This is the folding blade for the clockwise propellers of a heavy spraying drone. The propeller has two blades, is 1,092 mm across and has about 14 in of pitch. We need 12,000 a year, and we can't lay up fibre.

Datum: the fold pivot, x toward the tip, z up, z = 0 at mid-height of the eye. The pivot is 33 mm from the motor's axis, so the tip is at x = 513. Thrust washers, 26 mm across, hold the eye between z = ±8. The twin's pivot is 66 mm away, and both blades must fold past 120°.

The blade is formed round a cast aluminium root, which we supply: a boss 24 mm across and 16 mm high, a plate 6.6 mm thick and 32 mm wide round it, and a flat tang out to x = 95 with five holes of about 6 mm. A blind hole in the plate's underside at x = 17, y = 0, 3 mm across, takes the mould's pin that clocks the root.

Each blade lifts up to 187 N. Hover is near 2,500 rpm; design for 3,600. It meets rain, pesticide and 45 °C.

Without fibre lay-up the blade has to be moulded, and it must stay stiff when hot and wet. PPS-GF40 does that and takes up almost no water. It is injection moulded round the root and parted along both edges.

Pull is the main load. I estimate 6.8 kN at 3,600 rpm, with 41 MPa in the plastic. The plastic fills the tang's five holes and so is keyed to the metal; it also runs round the boss in a closed loop, 9 mm wide, as a second path. The eye is 42 mm wide and 16 mm high, which leaves 24 mm to the twin's.

From the eye the section runs without a step into an aerofoil, 71 mm wide and 6.1 mm thick at x = 150, and thins to 1.6 mm at the tip, where mass costs most pull. The blade rises a little from its root, so that the pull offsets part of the bending from lift. Both edges keep small lands for the mould. A spin and fatigue test must come before flight.

The part in CadQuery (millimetres):

```python
"""Blade CW."""

import math
import cadquery as cq

PIVOT = 33
ROOT_D = 42
ROOT_H = 16
PROP_D = 1092
ROOT_BOSS = 24
ROOT_PLATE = (16.2, 6.6)
ROOT_PIN = (17, 3.5)
BLADE_L, BLADE_NECK, BLADE_BLEND = PROP_D / 2 - PIVOT, 20, 45
BLADE_ROWS = (  # from the pivot: station, leading edge, trailing edge, their heights, thickness; they rise from the root, so that the pull offsets part of the bending from lift
    (BLADE_NECK, ROOT_D / 2, -ROOT_D / 2, 0, 0, ROOT_H), (32, 20.8, -21.2, 1, -1, 13.4), (43, 20.6, -23.4, 3, -2.6, 11), (55, 20.5, -28.5, 5, -5, 9),
    (75, 20.7, -37.5, 7.4, -8.4, 7.3), (100, 21.2, -45, 8.6, -11.4, 6.4), (125, 21.7, -47.9, 9, -11.8, 6.2), (150, 22, -49, 9, -12, 6.1),
    (210, 22, -47, 8, -9, 5.7), (275, 20, -42, 6.5, -6, 5.2), (340, 18, -37, 5, -4, 4.6), (400, 15.5, -32, 4, -2.5, 4),
    (450, 13, -27.5, 3, -2, 3.3), (482, 10, -23, 2.5, -1, 2.6), (502, 6, -18.5, 2, -0.5, 2), (BLADE_L, -1, -13, 1.4, 0, 1.6))
TANG_ROWS = ((BLADE_NECK, ROOT_PLATE[0], -ROOT_PLATE[0], 0, 0, ROOT_PLATE[1]), (32, 16.2, -16.2, 0.9, -0.6, 5.6), (43, 15.5, -15.5, 2.7, -1, 4),
             (55, 14.5, -13, 4.3, -0.6, 3), (75, 11, -9, 5.6, 1.1, 2.4), (95, 6, -6, 5.3, 2.3, 2))
TANG_KEYS, TANG_KEY_D, TANG_EDGE = ((28, -8), (28, 8), (42, -7), (42, 7), (58, 1)), 6, 1.9


def cos(degrees):
    return math.cos(math.radians(degrees))


def tan(degrees):
    return math.tan(math.radians(degrees))


def root_block(r, corner, thick):
    """A block up to the neck, rounded at its free end, that narrows from the middle to both sides."""
    half = cq.Workplane("XY")
    for by in (0, thick / 2 * tan(0.7)):
        w, c = r - by, corner - by
        half = (
            half.moveTo(BLADE_NECK, -w)
            .lineTo(c - w, -w)
            .tangentArcPoint((-c, c))
            .lineTo(-w, w - c)
            .tangentArcPoint((c, c))
            .lineTo(BLADE_NECK, w)
            .close()
            .workplane(offset=thick / 2)
        )
    return half.loft(ruled=True).mirror("XY", union=True)


def blade_section(x, lead, trail, lead_z, trail_z, thick, edge=1):
    """A cambered aerofoil with small lands at both edges, which runs without a step into the root's rectangle."""
    root = cos(90 * min(1, (x - BLADE_NECK) / BLADE_BLEND)) ** 4
    land, skins = (edge + (thick - edge) * root) / 2, []
    for side in (1, -1):
        points, draft = [], land * tan(0.7)
        for t in (0, 0.04, 0.14, 0.32, 0.55, 0.78, 1):
            swell, camber = 2.6 * math.sqrt(t) * (1 - t), (1 - root) * 0.14 * (lead - trail) * t * (1 - t)
            points.append(cq.Vector(x, lead - draft + (trail - lead + 2 * draft) * t, lead_z + (trail_z - lead_z) * t + camber + side * (land + (thick / 2 - land) * swell)))
        skins.append(points)
    (upper, lower), nose, tail = skins, cq.Vector(x, lead, lead_z), cq.Vector(x, trail, trail_z)
    return cq.Wire.assembleEdges([
        cq.Edge.makeSpline(upper), cq.Edge.makeLine(upper[-1], tail), cq.Edge.makeLine(tail, lower[-1]),
        cq.Edge.makeSpline(lower[::-1]), cq.Edge.makeLine(lower[0], nose), cq.Edge.makeLine(nose, upper[0])])


def blade_body():
    return cq.Workplane(obj=cq.Solid.makeLoft([blade_section(*row) for row in BLADE_ROWS]))


def tang_body():
    return cq.Workplane(obj=cq.Solid.makeLoft([blade_section(*row, TANG_EDGE) for row in TANG_ROWS]))


def root_pins(points, d, high):
    """The die's pins, which narrow as they rise from the root's lower face."""
    pin = cq.Solid.makeCone(d / 2, d / 2 - high * tan(3), high)
    return (
        cq.Workplane("XY", origin=(0, 0, -ROOT_H / 2))
        .pushPoints(points)
        .eachpoint(lambda loc: pin.moved(loc), True)
    )


def blade_root_casting():
    r, thick = ROOT_PLATE
    boss, top = ROOT_BOSS / 2, ROOT_H / 2
    eye = (
        cq.Workplane("XZ")
        .polyline([(0, -top), (boss - 0.2, -top), (boss, -thick / 2), (boss, thick / 2), (boss - 0.2, top), (0, top)])
        .close()
        .revolve(360, (0, 0, 0), (0, 1, 0))
    )
    return (
        root_block(r, r - 2.5, thick)
        .union(tang_body())
        .union(eye)
        .cut(root_pins(TANG_KEYS, TANG_KEY_D + 1, ROOT_H))
    )


def blade_outside():
    r = ROOT_D / 2
    return root_block(r, r - 3, ROOT_H).union(blade_body())


def make_blade_ccw():
    """At 3600 rpm the pivot holds 6.8 kN: 41 MPa in the plastic, 107 in the root. The keys carry it, and the loop round the boss would alone."""
    return (
        blade_outside()
        .cut(blade_root_casting())
        .cut(root_pins([(ROOT_PIN[0], 0)], ROOT_PIN[1], ROOT_H / 2))
    )


result = make_blade_ccw().mirror("XZ")
```
